- Pivot of a pair of adjustable pliers, and the lock for their size setting. One per tool, 100,000 a year.
- Datum: middle plane of the tool, z = 0.
- Held in the inner arm: a plate 6.6 mm thick with an 8.00 mm H6 hole, chamfered 0.3 mm at both ends. It must neither turn nor creep out.
- Bears in the outer arm: two cheeks, from z = 3.4 to 6.6 mm on each side, with a slot of scalloped seats. Seats are 8.2 mm across; the crests between them leave 6.87 mm.
- At working angles it must stay in its seat under 1.9 kN along the slot. With the handles spread 70° it must slide past the crests.
- Nothing may stand out of the cheeks. Its angle can be set at assembly.

One piece has to be too wide for the crests at one angle and narrow enough at another, so I give a round pin a flat. It is 8.04 mm across, 1.17 mm more than the crest gap, and 6.5 mm over the flat, which leaves 0.37 mm to slide through.

Only the ends are flat. The middle 6 mm stays round and fills the hole between its chamfers, with an h6 press fit 0.02 to 0.04 mm tight. The length of 13.2 mm ends level with the cheeks, and 0.3 mm chamfers lead the pin in.

Shear is low: 950 N a side on 44 mm² is 22 MPa. Contact with the seats is what matters, so the pin is 42CrMo4 hardened to 50 HRC. It is headed from wire with its flats, then hardened and ground.

The part in CadQuery (millimetres):

```python
"""Pin."""

import cadquery as cq

RIM_T = 13.2
PIN_D = 8.04
ROUND_L = 6
OVER_FLAT = 6.5
CHAMFER = 0.3

flats = (
    cq.Workplane("XY")
    .pushPoints([(0, OVER_FLAT, side * (ROUND_L + RIM_T) / 2) for side in (1, -1)])
    .box(2 * PIN_D, PIN_D, RIM_T)
)

pin = (
    cq.Workplane("XY")
    .circle(PIN_D / 2)
    .extrude(RIM_T / 2, both=True)
    .faces("<Z or >Z")
    .edges()
    .chamfer(CHAMFER)
    .cut(flats)
)

result = pin
```
